At each end of a laboratory machine's steel cabinet frame, a horizontal member ties the front leg to the rear leg, whose facing sides are 713 mm apart, and holds the top edge of a 6.5 kg sheet panel by two M4 screws from below, on the member's centre line, 225 and 425 mm behind the front leg. Four M8 x 70 bolts with 16 mm washers hold the gantry above; they stand on the member's centre line at 30, 70, 620 and 660 mm, up to 3 mm off, their seats are 77 mm above the member's underside, and they must be fitted and tightened from beneath it. Allow for a 100 N shove on the panel, indoor use with wet wiping, and 120 pieces a year.

The member is light work for its length, so I saw it from the frame's stock, 40 x 40 x 2 mm square tube in S235, drill it in a jig, and weld and coat it with the frame. A 100 N shove at mid-span gives 100 x 713/4 = 17.8 N m, about 5 MPa.

The bolts decide the rest. Above the tube only 37 mm remain below their seats, but a bolt with its head is 78 mm long. It has to come up through the tube. Four 25 mm holes go through both walls: a 16 mm washer has 4.5 mm all round, enough for a bolt 3 mm off. The holes take most of the top and bottom walls, but they lie near the ends and leave the side walls whole, which carry the sideways shove.

The panel's screws get two 6 mm seats for M4 rivet nuts in the underside, countersunk so that the nuts lie flush against the panel's flange.

The model, in OpenSCAD:

```openscad
/* End lintel. y counts from the cabinet's front face, 65 mm ahead of the front leg's rear side, where the tube begins; x and z count from the tube's centre line. */

$fn = 96;
eps = 0.01;

TUBE = 40;
TUBE_WALL = 2;
TUBE_R = 4;
HALF = TUBE / 2;
FRONT_Y = 45;
REAR_Y = 798;
SPAN_Y = [FRONT_Y + HALF, REAR_Y - HALF];
TAB_SCREW_Y = [290, 490];
RIVET_NUT_D = 6;
BOSS_ACCESS = 25;
PORT = 20;
UPRIGHT_Y = [115, 705];
PORT_Y = [for (y = UPRIGHT_Y, s = [-1, 1]) y + s * PORT];


module hole(d, depth) {
    translate([0, 0, -eps])
        cylinder(d = d, h = depth + 2 * eps);
}

// Lightly countersunk, so that a rivet nut's head lies flush.
module rivet_seat(d, depth) {
    sink_r = (d + 1) / 2;
    hole(d, depth);
    translate([0, 0, -eps])
        cylinder(r1 = sink_r + eps, r2 = 0, h = sink_r + eps);
}

module rounded_square(size, r) {
    offset(r = r)
        square(size - 2 * r, center = true);
}

module square_tube(span) {
    translate([0, span[1], 0])
        rotate([90, 0, 0])
            linear_extrude(span[1] - span[0])
                difference() {
                    rounded_square(TUBE, TUBE_R);
                    rounded_square(TUBE - 2 * TUBE_WALL, TUBE_R - TUBE_WALL);
                }
}


difference() {
    square_tube(SPAN_Y);
    for (y = TAB_SCREW_Y)
        translate([0, y, -HALF])
            rivet_seat(RIVET_NUT_D, TUBE_WALL);
    // the bolts of the uprights pass through
    for (y = PORT_Y)
        translate([0, y, -HALF])
            hole(BOSS_ACCESS, TUBE);
}
```
